Please design the roof of a folding toy quadcopter, 300,000 a year. In mm: x right, y to the tail, z up from the ground.

- Lower shell: seam at z 43.5 back to y 3.5, z 31 from y 8 to 24, z 26 behind y 28. Its posts, bored for 1.7 x 5 screws from below, have their seats at (±19.5, -43, 42), (±9, 53, 38) and, through the front arm hinges, (±21.5, -15.7, 41.8).
- Hinge rings: radius 5, top z 43.3. Hold them down and click into their 0.6 deep notches, at z 36.8 to 38.4, which face the centreline at both ends of the swing.
- Folded arms: underside z 34.5, inner flank x 20.8; pods of radius 10.8 at (±29.3, 63.1), underside z 33.3.
- Switch: top at (0, 2.7, 40.3), 0.25 travel, worked from outside.
- Light window: 22.8 x 7.4, centred at y 25, flange 25 x 9.4.
- Nose lens: 45 x 9.1, centred at z 42.8.
- Lamp board: top edge z 46.3, y -48.8.

Arms get knocked, so it must stiffen the hull.

One moulding can do the work of roof, button and two detent springs, which saves pieces at this volume. I use ABS, injection moulded, with 1.0 mm walls and 1 degree of draft.

Bosses of 3.8 mm hang from the roof onto the six posts, so no screw shows on top. Across each hinge a rib stops 0.05 mm above the ring. A finger 7 mm wide and 1.1 mm thick carries a nose with 45 degree flanks that drops into the notches.

The power button is a 9 mm disc on a 4 mm wide tongue, freed by a 0.5 mm slit with round ends. The tongue is 0.9 mm thick so that it bends easily. Its pin stops 0.25 mm above the switch, so the switch is not held down at rest.

Round the window the roof is thickened to 1.6 mm to give the flange a flat seat. Beside the folded arms the flanks draw in to x 20 and less, and a small lug 0.5 mm under each arm limits its sag.

The model, in CadQuery:

```python
"""Top shell."""

import math
import cadquery as cq

WALL = 1.0
SKIN = 1.0  # wall of the sculpted shells
DRAFT = 1.0
PIN_DRAFT = 0.6  # on posts, ribs and bores
CORNER_R = 0.5
SHELL_SCREW = (1.7, 5)
SHELL_PILOT = 1.35
BOSS_D = 3.8
DECK_Z = 20.5
SHOULDER_Z = 26
WAIST_Z = 31
SEAM_Z = 43.5
NOSE_Y = -59.7
TAIL_Y = 63
NOSE_PLAN = [(15, NOSE_Y, 35), (40, -45.3), (40, -17.7)]
TOP_PLAN = NOSE_PLAN + [(20, 2.6, 1.5), (19, 30), (17.6, 55, 3), (13.7, 61.7, 1.8)]
CHIN_PLAN = NOSE_PLAN + [(17, 5.6)]
SHOULDER_PLAN = [(29, 40), (27, 54.5), (15.3, TAIL_Y)]
UPPER_SEAM = [(3.5, SEAM_Z), (8, WAIST_Z), (24, WAIST_Z), (28, SHOULDER_Z)]  # (y, z)
SHOULDER_TOP, SHOULDER_EDGE = 33, 28.5
SPINE_FOOT = 13
CANOPY = [(-64, 21.4, 8.5, 48.6, 47.5, 49.2, 49.4, 43), (-54, 24.7, 9.4, 49.9, 48.6, 50.1, 49.5, 43),
          (-44, 27.3, 10.4, 50.9, 49.4, 50.1, 48.8, 43), (-34, 29.2, 10.9, 51.5, 49.9, 50.0, 48.3, 43),
          (-24, 30.3, 11.1, 51.8, 50.2, 50.0, 47.9, 43), (-14, 30.5, 11.1, 51.7, 50.1, 49.8, 47.5, 43),
          (-4, 30.1, 11.1, 51.3, 49.7, 49.2, 46.9, 42.8), (6, 30, 11.1, 50.8, 49.2, 48.5, 46, 42.2),
          (16, 30, 11.1, 50.1, 48.5, 47.8, 45.1, 41.5), (26, 30, 11.1, 49.3, 47.7, 47.0, 44.3, 40.8),
          (36, 30, 11.1, 48.4, 46.8, 46.1, 43.4, 39.9), (46, 30, 11.1, 47.4, 45.8, 45.1, 42.4, 38.9),
          (56, 30, 11.1, 46.2, 44.6, 43.9, 41.2, 37.7), (66, 30, 11.1, 44.9, 43.3, 42.6, 39.9, 36.4)]
NOTCH_X, NOTCH_Y, NOTCH_PITCH, NOTCH_L, NOTCH_DEPTH = 15.4, 12, 10.6, 6, 4.6
REST_Y, REST_L, REST_X = 11, 4.2, 22.8  # lugs 0.5 under the folded front arms, which limit their sag
BUTTON_Y, BUTTON_D, BUTTON_GAP, TONGUE_W, TONGUE_ROOT = 2.7, 9, 0.5, 4, 9
TONGUE_T, TONGUE_POCKET, BUTTON_FREE = 0.9, (7, -2.9, 2.3), 0.25  # the roof is thinned round the tongue's root (wide, from, to); free travel over the switch
WINDOW_Y, WINDOW_Z, WINDOW_SLOPE = 25, 49.35, -4.9
WINDOW_PLAN = [(0.3, -11.4), (3.7, -9.3), (2.6, -8.1), (2.6, 8.1), (3.7, 9.3), (0.3, 11.4)]
WINDOW_T, WINDOW_FLANGE = 1.6, (9.4, 25, 1.0)
EYE_Z = 42.8
BEZEL_W = 0.9
BEZEL_H = 0.4
LENS_FACE = [(5, -2.4, 15), (16.5, -4.7, 8), (22.7, -4.4, 4.2), (22.7, 4.4, 4.2), (16.5, 4.7, 8), (5, 2.4, 15)]
NOSE_SCREW = (19.5, -43, 42)
TAIL_SCREW = (9, 53, 38)
ARM_H = 12
ARM_SEAM = -9.7
ROOT_TOP = -3.2
FRONT_PIVOT = (21.5, -15.7, 46.5)
SWEEP = 30
CAM_R = 5
HINGE_SEAT = -4.7
CATCH_ANGLE, CATCH_DEPTH, CATCH_LAND, CATCH_W, CATCH_T, CATCH_GAP = 180 + SWEEP, 0.55, 0.5, 7, 1.1, 0.15  # detent finger with 45 degree flanks, about 35 mN m
BOARD_T = 0.8
FLIGHT_Z = 30
LAMP_Y = -48.8
LAMP_H = 7
LAMP_RIB_X = 8
SWITCH_H = 9.5


def tan(degrees):
    return math.tan(math.radians(degrees))


def both(half):
    """A whole plan from its right half."""
    return half + [(-p[0], *p[1:]) for p in reversed(half)]


def oblong(x0, x1, y0, y1, radius=0):
    (x0, x1), (y0, y1) = sorted((x0, x1)), sorted((y0, y1))
    return [(x, y, radius) if radius else (x, y) for x, y in ((x0, y0), (x1, y0), (x1, y1), (x0, y1))]


def outline(corners, z=0, inset=0):
    """The closed line at height z through anticlockwise corners (x, y) or (x, y, radius), moved inward by inset."""
    points, arcs, edges = [cq.Vector(p[0], p[1], z) for p in corners], [], []
    for k, corner in enumerate(corners):
        a = (points[k] - points[k - 1]).normalized()
        b = (points[(k + 1) % len(points)] - points[k]).normalized()
        turn = math.atan2(a.cross(b).z, a.dot(b))
        tip = points[k] + cq.Vector(-a.y - b.y, a.x + b.x, 0) * (inset / (1 + a.dot(b)))
        radius = max(corner[2] - inset * math.copysign(1, turn), 0.2) if len(corner) > 2 else 0
        reach = radius * math.tan(abs(turn) / 2)
        arcs.append((tip - a * reach, tip + (b - a).normalized() * (radius / math.cos(turn / 2) - radius), tip + b * reach))
    for arc, following in zip(arcs, arcs[1:] + arcs[:1]):
        if arc[0] != arc[2]:
            edges.append(cq.Edge.makeThreePointArc(*arc))
        edges.append(cq.Edge.makeLine(arc[2], following[0]))
    return cq.Wire.assembleEdges(edges)


def prism(corners, z0, z1, lean=0.0, inset=0.0, true_at=None):
    """A plan drawn from z0 to z1. It is true at z0 or true_at, and narrows upward by the angle lean."""
    at = z0 if true_at is None else true_at
    if not lean:
        return cq.Solid.extrudeLinear(cq.Face.makeFromWires(outline(corners, z0, inset)), cq.Vector(0, 0, z1 - z0))
    return cq.Solid.makeLoft([outline(corners, z, inset + (z - at) * tan(lean)) for z in sorted((z0, z1))], True)


def block(x0, x1, y0, y1, z0, z1, radius=0):
    return prism(oblong(x0, x1, y0, y1, radius), z0, z1)


def rib(x0, x1, y0, y1, root, tip, draft=PIN_DRAFT):
    """A rib or slot that has its sizes at the tip and widens toward its root."""
    return prism(oblong(x0, x1, y0, y1), root, tip, math.copysign(draft, tip - root), true_at=tip)


def creases(solid, least=50):
    """The edges at which two faces meet by at least that angle."""
    found = []
    for edge in solid.Edges():
        faces = edge.ancestors(solid, "Face").Faces()
        if len(faces) == 2:
            at = edge.positionAt(0.5)
            if math.degrees(faces[0].normalAt(at).getAngle(faces[1].normalAt(at))) > least:
                found.append(edge)
    return found


def cove(room, run, radius=CORNER_R):
    """The strip that rounds a run of edges of a sculpted hollow; its rims sink 0.02 into the walls."""
    sections, count = [], 3 + int(run.Length() / 1.5)
    edges = run.Edges()
    walls = [face for face in room.Faces() if any(e.isSame(other) for e in face.Edges() for other in edges)]
    for k in range(count):
        at = run.positionAt((k + 0.1) / (count - 0.8))
        spot = cq.Vertex.makeVertex(at.x, at.y, at.z)
        nearest = sorted(walls, key=lambda face: face.distance(spot))[:2]
        a, b = sorted((face.normalAt(at) for face in nearest), key=lambda normal: normal.z)
        middle, centre = (a + b).normalized(), at - (a + b) * ((radius - 0.02) / (1 + a.dot(b)))
        arc, back = [centre + way * radius for way in (a, middle, b)], at + middle * 0.3
        sections.append(cq.Wire.assembleEdges(
            [cq.Edge.makeThreePointArc(*arc), cq.Edge.makeLine(arc[2], back), cq.Edge.makeLine(back, arc[0])]))
    return cq.Solid.makeLoft(sections)


def peg(x, y, d, root, tip, draft=PIN_DRAFT):
    """A round post or hole that has the diameter d at the tip and widens toward its root."""
    length = abs(tip - root)
    place = cq.Location(cq.Plane(origin=(x, y, root), xDir=(1, 0, 0), normal=(0, 0, tip - root)))
    if not draft:
        return cq.Solid.makeCylinder(d / 2, length).moved(place)
    return cq.Solid.makeCone(d / 2 + length * tan(draft), d / 2, length).moved(place)


def across(profile, x0, x1):
    """A side profile (y, z) drawn from x0 to x1."""
    wire = cq.Wire.makePolygon([cq.Vector(x0, y, z) for y, z in profile], close=True)
    return cq.Solid.extrudeLinear(cq.Face.makeFromWires(wire), cq.Vector(x1 - x0, 0, 0))


def under(seam):
    """All that lies below a stepped seam."""
    return across([(-120, -30), (-120, seam[0][1]), *seam, (120, seam[-1][1]), (120, -30)], -90, 90)


def pair(*solids):
    """The solids and their mirror images on the other side of the body."""
    return [s for solid in solids for s in (solid, solid.mirror("YZ"))]


def together(solids):
    """Several solids on one workplane."""
    return cq.Workplane().newObject(solids)


def clipped(solids, body):
    """Bosses and ribs, ended inside a curved wall."""
    return solids[0].fuse(*solids[1:]).intersect(body).clean().Solids()


def screw_boss(x, y, seat, roof):
    """The boss that hangs from the roof onto a post of the lower shell, and its pilot hole."""
    return peg(x, y, BOSS_D, roof, seat), peg(x, y, SHELL_PILOT - 0.04, seat - 1, seat + SHELL_SCREW[1] - WALL + 0.7)


def turned(solid, angle):
    """The solid, turned about the z axis."""
    return solid.moved(cq.Location((0, 0, 0), (0, 0, 1), angle))


FRONT_HINGE = cq.Location(FRONT_PIVOT, (0, 0, 1), -SWEEP)


def catch_plan(play=0.0):
    """The nose of the detent finger; with play, the notch that it drops into."""
    tip, back = CAM_R - CATCH_DEPTH - play, CAM_R + 0.5
    half = CATCH_LAND / 2 + back - tip
    return [(tip, -CATCH_LAND / 2), (back, -half), (back, half), (tip, CATCH_LAND / 2)]


def hinge_boss(roof):
    """What hangs over a hinge: the screw boss, the ribs that keep the ring down, and the springy detent finger."""
    boss, pilot = screw_boss(0, 0, HINGE_SEAT, roof)
    tip, face = ARM_SEAM + 0.15, CAM_R + CATCH_GAP
    lead = [(CAM_R + 0.1, tip), (CAM_R + 1, tip), (CAM_R + 1, roof), (CAM_R - 1, roof), (CAM_R - 1, tip + 1.1)]
    nose = prism(catch_plan(), roof, tip, -PIN_DRAFT, true_at=tip).intersect(turned(across(lead, -3, 3), -90)).Solids()[0]
    parts = [rib(-0.6, 0.6, -4, 4, roof, ROOT_TOP + 0.05), rib(face, face + CATCH_T, -CATCH_W / 2, CATCH_W / 2, roof, tip), nose]
    return [boss, *(turned(p, CATCH_ANGLE) for p in parts)], pilot


def spine_height(y):
    return next(a[3] + (b[3] - a[3]) * (y - a[0]) / (b[0] - a[0]) for a, b in zip(CANOPY, CANOPY[1:]) if a[0] <= y <= b[0])


def canopy_section(row, inset):
    y, half, top, spine, low, flank, bend, edge = row
    half, top, foot, spine = half - 1.05 * inset, top - 0.3 * inset, SPINE_FOOT - 0.3 * inset, spine - inset

    def at(x, z):
        return cq.Vector(x, y, z)

    edges = [cq.Edge.makeThreePointArc(at(-top, spine - 0.35), at(0, spine), at(top, spine - 0.35))]
    for s in (1, -1):
        arch = [at(s * foot, low - inset), at(s * (foot + half) / 2, flank - inset), at(s * (half - 0.3), bend - 0.8 * inset), at(s * half, edge)]
        edges += [cq.Edge.makeLine(at(s * top, spine - 0.35), arch[0]), cq.Edge.makeBezier(arch),
                  cq.Edge.makeLine(arch[-1], at(s * half, DECK_Z - inset))]
    return cq.Wire.assembleEdges([*edges, cq.Edge.makeLine(at(half, DECK_Z - inset), at(-half, DECK_Z - inset))])


def top_body(inset=0.0):
    """Canopy, waist and rear shoulders as one solid; with an inset, the room inside."""
    low = SHOULDER_Z - 2 - inset
    canopy = cq.Solid.makeLoft([canopy_section(row, inset) for row in CANOPY])
    canopy = canopy.intersect(prism(both(TOP_PLAN), low, 56, DRAFT, inset, SEAM_Z)).clean().Solids()[0]
    if inset == SKIN:  # the roof runs into the tail wall, the flanks and the nose wall by a radius
        rim = [e for e in creases(canopy, 60) if SEAM_Z - 3 <= e.positionAt(0.5).z <= 56]
        flank = [e for e in rim if SPINE_FOOT <= e.positionAt(0.5).x <= 40]
        spine = [e for e in rim if -8 <= e.positionAt(0.5).x <= 8]
        canopy = canopy.cut(*pair(*(cove(canopy, run) for run in cq.Wire.combine(flank))), *(cove(canopy, run) for run in cq.Wire.combine(spine)))
    plan = both([(16.4, 27), *SHOULDER_PLAN])
    walls = cq.Solid.makeLoft([outline(plan, z, inset + more) for z, more in ((low + 0.5, -0.04), (27.5, 0.03), (34, 2.6))], True)
    slope = [(30, 20), (30, SHOULDER_EDGE - 0.3 - 1.1 * inset), (19, SHOULDER_TOP - 1.05 * inset)]
    gable = cq.Wire.makePolygon([cq.Vector(x, 0, z) for x, z in both(slope)], close=True)
    roof = cq.Solid.extrudeLinear(cq.Face.makeFromWires(gable), cq.Vector(0, 70, 0))
    shoulders = walls.intersect(roof).clean().Solids()[0]
    if inset == SKIN:
        shoulders = shoulders.fillet(CORNER_R, [e for e in creases(shoulders, 44)
                                                if SHOULDER_EDGE <= e.positionAt(0.5).z <= 56 and 30 <= e.positionAt(0.5).y <= 60])
    notches = [rib(NOTCH_X - inset, 26, y - inset, y + NOTCH_L + inset, 56, spine_height(y + NOTCH_L / 2) - NOTCH_DEPTH - inset)
               for y in (NOTCH_Y + k * NOTCH_PITCH for k in range(3))]
    return canopy.fuse(shoulders).cut(*pair(*notches)).Solids()[0]


LENS_PLACE = cq.Location((0, -48, EYE_Z), (1, 0, 0), 90)


def lens_opening(grow=0.0):
    """The goggle-shaped opening, drawn through the nose wall."""
    shape = prism(both(LENS_FACE), 0, 60, inset=-grow).moved(LENS_PLACE)
    return shape.cut(prism(both(CHIN_PLAN), 30, 56, inset=SKIN + 0.25 + grow))


def lens_bezel():
    """The raised rim round that opening; each shell carries its part."""
    shape = prism(both(LENS_FACE), 0, 20, inset=-BEZEL_W).moved(LENS_PLACE)
    return shape.intersect(prism(both(CHIN_PLAN), 30, 56, inset=-BEZEL_H)).cut(prism(both(CHIN_PLAN), 29, 57, inset=0.7))


WINDOW_PLACE = cq.Location((0, WINDOW_Y, WINDOW_Z), (1, 0, 0), WINDOW_SLOPE)

hinge, hinge_pilot = hinge_boss(8)
bosses = [screw_boss(*seat, 54)[0] for seat in (NOSE_SCREW, TAIL_SCREW)]
lamp_rib = rib(LAMP_RIB_X - 0.5, LAMP_RIB_X + 0.5, LAMP_Y - 3, LAMP_Y + 2, 54, EYE_Z + LAMP_H / 2 + 0.1)
seat = block(-WINDOW_FLANGE[0] / 2 - 0.4, WINDOW_FLANGE[0] / 2 + 0.4, -WINDOW_FLANGE[1] / 2 - 0.4, WINDOW_FLANGE[1] / 2 + 0.4, -WINDOW_T, 3, 2.4)
inside = [*pair(*(p.moved(FRONT_HINGE) for p in hinge), *bosses, lamp_rib), seat.moved(WINDOW_PLACE),
          peg(0, BUTTON_Y, 2.6, 54, FLIGHT_Z + BOARD_T + SWITCH_H + BUTTON_FREE)]
button_z = spine_height(BUTTON_Y)
rests = pair(rib(19.2, REST_X, REST_Y, REST_Y + REST_L, WAIST_Z, FRONT_PIVOT[2] - ARM_H - 0.5))
pilots = pair(*(peg(x, y, SHELL_PILOT, z - 1, 54, 0) for x, y, z in (NOSE_SCREW, TAIL_SCREW)))
wide, start, end = TONGUE_POCKET
pocket = prism(oblong(-wide / 2, wide / 2, start, end, 1), -SKIN - 0.3, -TONGUE_T, 30, true_at=-TONGUE_T)

# the slit that frees the power button on its tongue
tongue_l = TONGUE_ROOT - BUTTON_Y
slit = (
    cq.Sketch()
    .circle(BUTTON_D / 2 + BUTTON_GAP)
    .push([(0, tongue_l / 2)])
    .rect(TONGUE_W + 2 * BUTTON_GAP, tongue_l)
    .reset()
    .circle(BUTTON_D / 2, mode="s")
    .push([(0, tongue_l / 2)])
    .rect(TONGUE_W, tongue_l, mode="s")
    .reset()
    .push([(-(TONGUE_W + BUTTON_GAP) / 2, tongue_l), ((TONGUE_W + BUTTON_GAP) / 2, tongue_l)])
    .circle(BUTTON_GAP / 2)
    .reset()
    .clean()
)

# power symbol sunk in the button
symbol = (
    cq.Sketch()
    .circle(3.2)
    .circle(2.5, mode="s")
    .push([(0, -2)])
    .rect(2.8, 4, mode="s")
    .reset()
    .push([(0, -1.2)])
    .slot(3.8 - 0.7, 0.7, angle=90)
    .reset()
    .clean()
)
symbol_plane = cq.Plane(origin=(0, BUTTON_Y, button_z - 0.25), xDir=(1, 0, 0), normal=(0, 0.05, 1))

result = (
    cq.Workplane(obj=top_body())
    .union(together([lens_bezel()]))
    .union(together(rests))
    .cut(together([top_body(SKIN), under(UPPER_SEAM), lens_opening()]))
    .union(together(clipped(inside, top_body(SKIN / 2))))
    .cut(together(pair(hinge_pilot.moved(FRONT_HINGE))))
    .cut(together(clipped(pilots, top_body(SKIN - 0.15))))  # cored up to the roof
    .cut(together([prism(both(WINDOW_PLAN), -3, 3, -6, -0.12, -WINDOW_T).moved(WINDOW_PLACE)]))
    .cut(together([pocket.moved(cq.Location((0, TONGUE_ROOT, spine_height(TONGUE_ROOT)), (1, 0, 0), -4))]))
    .cut(cq.Workplane("XY", origin=(0, BUTTON_Y, button_z - 3)).placeSketch(slit).extrude(5))
    .cut(cq.Workplane(symbol_plane).placeSketch(symbol).extrude(2))
)
```
